Job: squeeze the stem packing of a hand-operated gas valve, and allow at least 1 mm of later tightening as the packing wears.

All heights are from the end of the valve's threaded neck, plus toward the knob.

- Neck: M12 x 1, threaded from -15 to 0.
- Gland, the loose ring that presses on the packing: 8.9 mm outside, 5.1 mm inside, its top at +2.5 with new packing.
- Stem: 4.96 mm across, turning and sliding through the middle.
- Mounting nut on the same neck: its top is at -9.
- Knob: a hollow skirt of 19 mm bore surrounds this part. Its floor is at +6 when the valve is shut, and it moves away as the valve opens.

When the valve is opened hard against its stop, about 250 N come up through the gland. Traces of precursor vapour are possible. Make 540 a year.

This is a cap nut with a hole for the stem, kept small enough to sit inside the knob. Hexagon bar gives the spanner flats for nothing, so it is turned and tapped from 316 bar, which resists the vapour.

The hexagon is 15 mm across flats and 17.3 over corners, which clears the 19 mm skirt by 0.8 mm a side. A 17 mm hexagon would measure 19.6 over corners and jam. Over the M12 thread, 1.5 mm of wall remains at the flats.

The nut runs from -7 to +5, so it stays 2 mm above the mounting nut and 1 mm under the knob's floor. Its thread ends 1 mm beyond the neck, and that is the travel left for tightening.

The end wall is 2.5 mm thick. Sheared round the gland's edge it has 3.14 x 8.9 x 2.5 = 70 mm², so 250 N is under 4 MPa. Its 5.5 mm hole clears the stem but holds the gland.

CAD program (build123d, mm):

```python
"""Gland nut. z points toward the knob, and the end of the valve's neck, the brief's zero, is at z = 17."""

from functools import cache
from build123d import *

PACKING_Z = (8, 9, 14, 19.5)
PANEL_THREAD = 12
GLAND_FLATS, GLAND_HOLE, GLAND_NUT_Z = 15, 5.5, (10, 18, 22)  # mouth, end of the thread, top


def outline(points, plane=Plane.XZ):
    """A closed sketch; on the XZ plane it is the half section (r, z) of a turned piece."""
    with BuildSketch(plane) as sketch:
        with BuildLine():
            Polyline(*points, close=True)
        make_face()
    return sketch.sketch


def boss(d, z0, z1, mode=Mode.ADD):
    with Locations((0, 0, (z0 + z1) / 2)):
        Cylinder(d / 2, abs(z1 - z0), mode=mode)


def bore(d, z0, z1):
    boss(d, z0, z1, Mode.SUBTRACT)


@cache
def hexagon(flats, z0, z1):
    """A length of hexagon bar with its corners chamfered at both ends."""
    r, c = flats / 2, flats / 16
    with BuildPart() as bar:
        with BuildSketch(Plane.XY.offset(z0)):
            RegularPolygon(r, 6, major_radius=False)
        extrude(amount=z1 - z0)
        revolve(outline([(0, z0), (r - 0.1, z0), (1.18 * r, z0 + c), (1.18 * r, z1 - c), (r - 0.1, z1), (0, z1)]), mode=Mode.INTERSECT)
    return bar.part


mouth, thread_end, top = GLAND_NUT_Z
with BuildPart() as nut:
    add(hexagon(GLAND_FLATS, mouth, top))
    bore(PANEL_THREAD, mouth, thread_end)  # M12 x 1
    bore(PANEL_THREAD - 1, mouth, PACKING_Z[3])
    bore(GLAND_HOLE, mouth, top)

result = nut.part
```
